This arm turns a small servo's rotation into the stroke of a push rod. The user fits it. Heights are from the top of the servo's tower.

- Shaft: 20 teeth, module 0.15, 3.3 over the tips, standing 2.6 high. An M1.6 x 4 screw enters it from above, into a thread 3.6 deep.
- Beside the tower is a boss of the same height; nothing may touch it as the arm swings.
- Ball stud: 2.3 ball centred 2.2 above the seat of its 2.2 collar, with a 1.6 x 3.5 tapping shank.
- Rod: 2 mm thick. It must pass over arm and screw.
- Stroke: at least 7 mm over ±45°.
- Force at the ball: 2 N at stall.
- Life outdoors on a model helicopter, with knocks. 100,000 a year.

Plain PA6 is tough, takes a self-formed thread and moulds the fine socket directly.

- A 7 mm stroke needs a radius of 4.95; 5.7 gives 8.1 mm.
- The socket is 2.4 deep on a shaft standing 2.6, so the hub stays 0.2 above the tower. A cone at its mouth guides it on.
- Above the socket a 1.1 floor with a 1.7 hole takes the screw, which reaches 2.9 into its thread.
- The ball stands on the flat top, 3.5 above the hub's foot. The rod then passes 1.2 above the arm, room for a low screw head.
- The arm is 2.3 wide and 1.7 thick. At the hub's edge 2 N x 3.45 mm gives about 5 MPa in bending.
- The eye is 3.4 across with a 1.3 pilot, in which the stud forms its thread.

The model, in FreeCAD:

```python
"""Horn. The spline enters at z = 0, the hub's foot, 0.2 above the top of the tower; the ball stands on the flat top."""

import FreeCAD as App
import Part
from FreeCAD import Vector
from math import acos, asin, cos, degrees, pi, radians, sin, sqrt, tan

SPLINE = (0.15, 20, 0)  # module, teeth, profile shift: 3.3 across
WHEEL = (0.15, 36, -0.3)
OUTPUT_GEAR = (0.2, 27, -0.35)
PRESSURE_ANGLE = 20
PINION_THINNING = 0.01
WHEEL_THINNING = 0.02


def tip_d(gear):
    module, teeth, shift = gear
    return module * (teeth + 2 + 2 * shift)


LEAD_IN = 0.3
HORN_REACH, HORN_HUB_D, HORN_H, EYE_D, EYE_FROM = 5.7, 4.5, 3.5, 3.4, 0.6
ARM_W, ARM_FROM, HORN_ROUND, HORN_FOOT_ROUND, HORN_BLEND = 2.3, 1.8, 0.35, 0.2, 0.6
HORN_SOCKET_L, HORN_SOCKET_BORE, HORN_SCREW_HOLE, STUD_PILOT = 2.4, 2.8, 1.7, 1.3
STUD_THREAD = 1.6
UP = Vector(0, 0, 1)


def polar(r, angle):
    return Vector(r * cos(angle), r * sin(angle), 0)


def half_tooth(gear, r, socket=False):
    """Half the angle that a tooth, or the groove that takes it, spans at radius r; below the base circle the flank is radial."""
    module, teeth, shift = gear
    thinner = 0 if socket else WHEEL_THINNING if gear in (WHEEL, OUTPUT_GEAR) else PINION_THINNING
    pressure = radians(PRESSURE_ANGLE)
    here = acos(min(1, module * teeth / 2 * cos(pressure) / r))
    thickness = module * (pi / 2 + 2 * shift * tan(pressure)) - thinner
    return thickness / (module * teeth) + tan(pressure) - pressure - tan(here) + here


def serration(gear, minor_d, major_d):
    """Corners of the straight-flanked socket that takes the teeth of gear."""
    corners = ((minor_d / 2, -1), (major_d / 2, -1), (major_d / 2, 1), (minor_d / 2, 1))
    return [polar(r, 2 * pi * k / gear[1] + side * half_tooth(gear, r, socket=True)) for k in range(gear[1]) for r, side in corners]


def arc(r, x, y, start, end):
    return Part.makeCircle(r, Vector(x, y, ARM_FROM), UP, start, end)


# outline of the arm: hub and eye, blended into the straight sides
blend_y = ARM_W / 2 + HORN_BLEND
hub_r = HORN_HUB_D / 2 + HORN_BLEND
eye_r = EYE_D / 2 + HORN_BLEND
hub_x = -sqrt(hub_r**2 - blend_y**2)
eye_x = -HORN_REACH + sqrt(eye_r**2 - blend_y**2)
hub_angle = degrees(asin(blend_y / hub_r))
eye_angle = degrees(asin(blend_y / eye_r))
outline = Part.Wire([
    arc(HORN_HUB_D / 2, 0, 0, hub_angle - 180, 180 - hub_angle),
    arc(HORN_BLEND, hub_x, blend_y, 270, 360 - hub_angle),
    Part.makeLine(Vector(hub_x, ARM_W / 2, ARM_FROM), Vector(eye_x, ARM_W / 2, ARM_FROM)),
    arc(HORN_BLEND, eye_x, blend_y, 180 + eye_angle, 270),
    arc(EYE_D / 2, -HORN_REACH, 0, eye_angle, 360 - eye_angle),
    arc(HORN_BLEND, eye_x, -blend_y, 90, 180 - eye_angle),
    Part.makeLine(Vector(eye_x, -ARM_W / 2, ARM_FROM), Vector(hub_x, -ARM_W / 2, ARM_FROM)),
    arc(HORN_BLEND, hub_x, -blend_y, hub_angle, 90),
])
horn = Part.Face(outline).extrude(Vector(0, 0, HORN_H - ARM_FROM))
horn = horn.makeFillet(HORN_ROUND, [e for e in horn.Edges if e.CenterOfMass.z > HORN_H - 0.01])

hub = Part.makeCylinder(HORN_HUB_D / 2, ARM_FROM)
eye = Part.makeCylinder(EYE_D / 2, ARM_FROM - EYE_FROM, Vector(-HORN_REACH, 0, EYE_FROM))
horn = horn.fuse(hub).fuse(eye).removeSplitter()
feet = [e for e in horn.Edges if isinstance(e.Curve, Part.Circle) and e.CenterOfMass.z < EYE_FROM + 0.01]
horn = horn.makeFillet(HORN_FOOT_ROUND, feet)

# mates with the 20-tooth output spline
points = serration(SPLINE, HORN_SOCKET_BORE, tip_d(SPLINE))
socket = Part.Face(Part.makePolygon(points + points[:1])).extrude(Vector(0, 0, HORN_SOCKET_L))
horn = horn.cut(socket)
horn = horn.cut(Part.makeCone(HORN_SOCKET_BORE / 2 + LEAD_IN, HORN_SOCKET_BORE / 2 - LEAD_IN, 2 * LEAD_IN))
horn = horn.cut(Part.makeCylinder(HORN_SCREW_HOLE / 2, HORN_H))

# the stud forms its own tight thread in this hole
horn = horn.cut(Part.makeCylinder(STUD_PILOT / 2, HORN_H, Vector(-HORN_REACH, 0, 0)))
horn = horn.cut(Part.makeCone(0, STUD_THREAD / 2, STUD_THREAD / 2, Vector(-HORN_REACH, 0, HORN_H - STUD_THREAD / 2)))

result = horn.removeSplitter()
Part.show(result)
```
